The shaft carries and turns a sweeper's cylindrical broom. The broom is a wear item, and must slide off toward the right while the left bearing stays in place.

All x in mm from the centre, left positive.
- Broom: 590 long, bore 25.2, driven by an 8 mm cross pin at x = 289.
- Bearings: two 6204 (20 × 47 × 14), inner faces at x = ±306.
- Collar between the broom and the right bearing, x = -295 to -305.7: bore 25.1. It keeps the broom on its pin, and comes off before it.
- Toothed pulley on the left, x = 335 to 352: bore 20.04 with a flat 8.02 from the axis, held by an end washer and an M6 screw.
- Torque: 22 N m at peak. The belt pulls with up to 700 N.
- A stone may push the broom's middle up with 1 kN.
- Dust and water; 200 a year.

The broom's bore sets the main diameter: 25 mm bar, left at full size between the bearings. With 1 kN in the middle of 626 mm it bends with 157 N m, or 102 MPa, comfortable for C45.

Both ends are turned down to 20 mm, which leaves shoulders for the bearings' inner rings. The left seat is 20.01, a light press fit, so that bearing stays. The right seat is 19.98, so its bearing slides off, and the collar and the broom can follow. The load stands still while the shaft turns, so this loose ring creeps round and slowly wears its seat: grease the seat, and look at it, at every change of broom. The shaft ends flush with that bearing.

On the left it runs on to x = 351.5, half a millimetre short of the pulley's face, so the end washer clamps the pulley and not the shaft. The belt's pull, 30 mm outside the bearing's middle, adds only about 27 MPa there. A milled flat drives the pulley, and a reamed 8 mm hole takes the cross pin. Zinc plating keeps off rust. A layer of 8 µm adds 0.016 to a diameter, which would take most of the right bearing's 0.02 of play, so the seats are turned that much smaller: all sizes given here hold after plating.

The part in CadQuery (millimetres):

```python
"""Roller shaft. Built along z, which is the brief's x: z = 0 is the centre, and +z points left."""

import cadquery as cq

CHEEK_OUT = 318
ROLLER_PIN_X = 289
ARM_X = CHEEK_OUT + 2
BELT_X = 335
BELT_W = 15
FLAT = 8

ROLLER_BEARING_X, PULLEY_END = ARM_X - 14, BELT_X + BELT_W + 2

end = PULLEY_END - 0.5

# Body between the bearings, then the journal at each end
shaft = (
    cq.Workplane("XY")
    .circle(25 / 2)
    .extrude(ROLLER_BEARING_X, both=True)
    .edges("%CIRCLE")
    .chamfer(0.5)
    .faces("<Z")
    .workplane(origin=(0, 0, 0))
    .circle(19.98 / 2)
    .extrude(ARM_X - ROLLER_BEARING_X)
    .faces("<Z")
    .edges()
    .chamfer(1)
    .faces(">Z")
    .workplane(origin=(0, 0, 0))
    .circle(20.01 / 2)
    .extrude(end - ROLLER_BEARING_X)
    .faces(">Z")
    .edges()
    .chamfer(1)
)

# Cross hole for the roller pin
pin_hole = cq.Workplane("YZ", origin=(0, 0, ROLLER_PIN_X)).circle(4).extrude(15, both=True)

# Flat for the pulley
flat = (
    cq.Workplane("XY")
    .box(30, 10, 2 * (end - BELT_X), centered=(True, False, True))
    .translate((0, FLAT, end))
)

# Blind hole in the pulley end
end_hole = cq.Workplane("XY", origin=(0, 0, end)).circle(6 / 2).extrude(-16)

result = shaft.cut(pin_hole).cut(flat).cut(end_hole)
```
